We want a plate that holds a damp mop pad under a robot cleaner's bin, and that users can take off to wash the pad.

Datum: floor under the robot's centre; x rearward, y right, z up. The pad is 3 mm thick and lies on the floor. Hook-and-loop tape, counted in the 3 mm, holds it to the plate's flat underside. It is a segment of a 135 mm radius circle behind x 68.5, 188 mm wide. The bin's floor above has a flat underside at z 7, out to a radius of 147 mm; beside its hinge, from y 19 to 35 on either side, it ends at 145.3 mm. A rubber lip ends at x 67.8. Two collars in the bin's floor, at x 84, y ±91.2, have slots 8.6 mm long in x and 3.3 mm wide, from y 89.4 to 92.7 on the right and mirrored on the left. Their tops are at z 14.2, and fingers reach them once the bin is out.

If the pad snags, the wheels can drag at it with about 18 N. Water and mild cleaner; 60,000 a year.

Only 4 mm lie between pad and bin floor, so the plate is a shallow ABS tray: 1.9 mm thick, with a rim rising to z 7 that stiffens it and rests against the bin. The edge is rounded below at the rear, and the front stops 0.4 mm behind the rubber lip.

Two moulded hooks pass through the collars and catch outward on their tops by about 0.7 mm. The stems are about 1.1 mm thick and 9.4 mm long. Snapping in strains them by 1.5 × 1.1 × 0.7 / 9.4² = 1.3%, which ABS bears. The barbs are square, so a tug on the pad doesn't free them. To release them, one presses the hook tips inward above the collars.

The hooks are 8 mm wide at their roots, nearly as wide as their slots, so they also take the 18 N drag. A window beside each hook lets mould steel form the barb without a slide. Two tabs at the rear stand 1 to 2 mm out from under the bin's floor beside its hinge, and give fingernails a hold.

The part in build123d (millimetres):

```python
"""Mop plate."""

from math import atan2, cos, radians, tan
from build123d import *

DRAFT = 0.6
BLADE_LEAN = 3
TRAY_Z = 7
MOP_X, MOP_R, MOP_T, MOP_CLIP = 68.5, 135, 3, (84, 91.2)


def outline(corners, grow=0.0):
    """A face through corners (x, y) or (x, y, radius), grown outward by so much."""
    corners = [(*c, 0)[:3] for c in corners]
    if sum(a[0] * b[1] - b[0] * a[1] for a, b in zip(corners, corners[1:] + corners[:1])) < 0:
        corners.reverse()
    ends = []
    for k, (x, y, r) in enumerate(corners):
        here = Vector(x, y)
        come = (here - Vector(*corners[k - 1][:2])).normalized()
        go = (Vector(*corners[(k + 1) % len(corners)][:2]) - here).normalized()
        turn = atan2(come.cross(go).Z, come.dot(go))
        out = Vector((come + go).Y, -(come + go).X).normalized()
        here += out * (grow / cos(turn / 2))
        way = 1 if turn > 0 else -1
        r = max(r + way * grow, 0) if r else 0
        reach = r * tan(abs(turn) / 2)
        ends.append((here - come * reach, here - out * (way * r * (1 / cos(turn / 2) - 1)), here + go * reach))
    edges = []
    for (a, middle, b), following in zip(ends, ends[1:] + ends[:1]):
        if (a - b).length > 1e-6:
            edges.append(Edge.make_three_point_arc(a, middle, b))
        if (b - following[0]).length > 1e-6:
            edges.append(Edge.make_line(b, following[0]))
    return Face(Wire(edges))


def both_sides(half):
    """Corners on the right, then their mirror images on the left."""
    return [*half, *((c[0], -c[1], *c[2:]) for c in reversed(half))]


def rect(x0, x1, y0, y1, r=0, grow=0.0):
    return outline([(x0, y0, r), (x1, y0, r), (x1, y1, r), (x0, y1, r)], grow)


def prism(face, z0, z1, draft=DRAFT):
    """The face at z0, narrowing by the draft on its way up or down to z1."""
    face = face if face.normal_at().Z > 0 else -face
    way = (0, 0, abs(z1 - z0))
    solid = Solid.extrude_taper(face, way, draft) if draft else Solid.extrude(face, way)
    return Pos(0, 0, z0) * (solid if z1 > z0 else solid.mirror(Plane.XY))


def block(x0, x1, y0, y1, z0, z1, r=0, draft=DRAFT):
    return prism(rect(*sorted((x0, x1)), *sorted((y0, y1)), r), z0, z1, draft)


def brick(x0, x1, y0, y1, z0, z1, r=0):
    return block(x0, x1, y0, y1, z0, z1, r, 0)


def post(x, y, z0, z1, d, draft=DRAFT):
    """A round boss or hole, d across at z0."""
    plane, height = Plane((x, y, z0), (1, 0, 0), (0, 0, 1 if z1 > z0 else -1)), abs(z1 - z0)
    if not draft:
        return Solid.make_cylinder(d / 2, height, plane)
    return Solid.make_cone(d / 2, d / 2 - height * tan(radians(draft)), height, plane)


def pin(x, y, z0, z1, d):
    return post(x, y, z0, z1, d, 0)


def along(face, x0, x1, draft=0):
    """An end view (y, z), drawn out from x0 to x1."""
    return Plane.YZ * prism(face, x0, x1, draft)


def paired(shapes):
    """Features on the right, with their mirror images."""
    return [*shapes, *(s.mirror(Plane.XZ) for s in shapes)]


MOP_HOOK_Z = 14.2
MOP_HOOK_W = 8

(cx, cy), z0, z, half = MOP_CLIP, MOP_T, MOP_HOOK_Z + 0.1, MOP_HOOK_W / 2
edge = both_sides([(MOP_X - 0.3, 95), (76, 95), (94, 109), (160, 109)])
with BuildPart() as plate:
    revolve(Plane.XZ * outline([(0, z0), (MOP_R + 5, z0, 9), (MOP_R + 9.5, TRAY_Z - 0.7), (MOP_R + 9.52, TRAY_Z), (0, TRAY_Z)]), Axis.Z)
    add(prism(outline(edge), TRAY_Z + 0.5, z0 - 0.5, 2), mode=Mode.INTERSECT)
    add(prism(outline(edge, -2), TRAY_Z, z0 + 1.9, 0) & pin(0, 0, 0, 9, 2 * MOP_R + 6), mode=Mode.SUBTRACT)
    hook = outline([
        (cy + 0.1, z0 + 1), (cy + 1.2, z0 + 1), (cy + 1.3, z), (cy + 2.15, z), (cy + 2.15, z + 0.5), (cy + 1.1, z + 2.2), (cy + 0.3, z + 2.2)
    ])
    # Two hooks, and two finger tabs at the rear
    add(
        paired([
            along(hook, cx - 5, cx + 5) & block(cx - half, cx + half, cy - 5, cy + 5, z0 + 1, 20, draft=BLADE_LEAN),
            brick(MOP_R + 3, MOP_R + 10.2, 17, 25, TRAY_Z - 2, TRAY_Z, 1)
        ])
    )
    add(paired([brick(cx - half - 0.3, cx + half + 0.3, cy + 1.2, cy + 2.8, z0 - 1, z0 + 2.5)]), mode=Mode.SUBTRACT)

result = plate.part
```
